- A steel finger swings a few degrees at every tool change. This part is its pivot, and a screw clamps it endwise.
- The finger is 5.6 mm thick, with a bore of 10.00 to 10.015 mm, chamfered 0.4 mm at both ends. It must swing freely with the screw fully tight, yet rock as little as possible.
- The screw is 1/4-20, 6.35 mm across, and pulls 7.5 kN. It also locates the pivot.
- Below lies a flat plate with a 6.5 mm hole; above, a flat washer with a 7.1 mm hole.
- Side load from the finger: up to 280 N.
- Grease at assembly, then coolant mist and fine chips.
- 3,000 a year.

A tight screw and a free finger call for a spacer slightly longer than the finger is thick. At 5.7 mm it leaves 0.1 mm of end play. The outside is 9.95 mm, for 0.05 mm of running play in the smallest bore. The 6.4 mm bore is close on the screw, so on a full 6.35 mm thread the pivot can shift only 0.025 mm from its centre.

The sleeve carries the clamping easily: 7,500 N over the 32 mm² that bears on the washer is 234 MPa. Side load, over the 4.8 mm between the chamfers of the finger's bore, gives only 280 / (9.95 × 4.8) = 5.9 MPa, so wear matters more than strength. I choose 16MnCr5, case-hardened for a hard surface over a tough core.

It is turned from bar with stock for finishing, hardened, honed to 6.4 mm in the bore, then ground outside and on both ends, because both plays, and the bore's 0.05 mm on the screw, are smaller than the distortion and scale I would trust after hardening. Outer edges have 0.2 mm chamfers to help the finger on. Blackening holds some oil against rust.

The model, in build123d:

```python
"""Sleeve."""

from build123d import *

PLATE_T = 5.6
BORE = 10  # H7
SLEEVE_D, SLEEVE_L, SLEEVE_EDGE = BORE - 0.05, PLATE_T + 0.1, 0.2
SLEEVE_BORE = 6.4  # a close fit on the screw, which locates the pivot

with BuildPart() as sleeve:
    with BuildSketch():
        Circle(SLEEVE_D / 2)
    extrude(amount=SLEEVE_L)
    chamfer(sleeve.edges().filter_by(GeomType.CIRCLE), SLEEVE_EDGE)
    Hole(SLEEVE_BORE / 2)

result = sleeve.part
```
